- Guides six leads, in a loose bundle about 10 mm thick, into a thin rotating tube in a robot's forearm joint, and takes their bend.
- It sits in a Ø16 hole in a 3 mm steel plate. Datum: the plate's face on the side that the leads come from.
- A motor is screwed to the datum face. Its flat side runs 6 mm from the hole's axis, so the ring may not stand out of that face.
- The tube's end lies 5.5 mm beyond the datum. It is Ø13.8 outside, and its 12.5 mm bore opens to 13.1 at the edge. It turns ±200°.
- The plate can sit 1 mm off the tube's axis while a belt is fitted, and 0.2 mm off afterwards.
- Screw heads spinning at 4000 rpm start 8 mm beyond the datum.
- The leads must never catch on the tube's turning edge. Dry, no grease.
- 500 a year.

Leads will rub here for years without grease, so the ring is acetal: slippery, and easily turned from bar in this small round shape.

Its bore is 12.5 mm, the same as the tube's, so it doesn't narrow the passage. Toward the leads it flares by 1 mm a side, which spreads their bend. On one side the motor covers the flare and 0.2 mm of the bore; the 10 mm bundle, when centred, passes the motor with 1 mm to spare and bends over the open part of the flare. Being loose, it can shift by 1.25 mm and rub on the motor's front edge, so that edge must be rounded by 0.5 mm. The tube's edge is 0.3 mm a side larger than the bore, so it stays hidden behind the lip even when the plate sits 0.2 mm off.

The tube's end turns in a counterbore of 15.8 mm, 2 mm deep. That leaves 1 mm all round for the plate's travel and 1 mm endwise.

The 16.1 mm spigot is pressed into the plate with 0.1 mm of interference, and a Ø22 flange stops it. As drawn, the spigot is 3 mm long, just like the plate. Sheet of 3 mm can be 0.2 mm thin, and then the ring stands out against the motor. The spigot must be shortened to 2.7 mm at the leads' end, with the flare set back by the same 0.3 mm. The whole ring is 6.5 mm long and ends 1.5 mm short of the spinning screw heads.

CAD program (OpenSCAD, mm):

```openscad
// Bell mouth.

$fn = 96;

LEAD_IN = 0.5;  // chamfer at each seat
BELT_TRAVEL = 2;  // slots of the motor plates
J4_SLEEVE_BORE = 12.5;  // thin-walled, so that the six leads have room to twist and to pass each other
SLEEVE_BEAD_D = 13.8;
// bell mouth in the J4 motor plate, which takes the bend of the harness off that sleeve
MOUTH_D = 16;
MOUTH_FLANGE = 22;
MOUTH_L = 6.5;
MOUTH_LIP = 4.5;
MOUTH_FLARE = 1;
SMALL_PLATE = 3;

// Corners of a pilot's lower end with its lead-in.
function nose(r, z) = [[r - LEAD_IN, z], [r, z + LEAD_IN]];

// Outside from the harness's side on, and inside back to it; the end of the J4 sleeve turns in its counterbore.
module mouth_profile() {
    r = (MOUTH_D + 0.1) / 2;
    bore = J4_SLEEVE_BORE / 2;
    room = SLEEVE_BEAD_D / 2 + BELT_TRAVEL / 2;
    outside = concat(nose(r, 0), [
        [r, SMALL_PLATE],
        [MOUTH_FLANGE / 2, SMALL_PLATE],
        [MOUTH_FLANGE / 2, MOUTH_L]
    ]);
    inside = [
        [room, MOUTH_L],
        [room, MOUTH_LIP],
        [bore, MOUTH_LIP],
        [bore, 2.5],
        [bore + MOUTH_FLARE / 3, 0.9],
        [bore + MOUTH_FLARE, 0]
    ];
    polygon(concat(outside, inside));
}

rotate_extrude() mouth_profile();
```
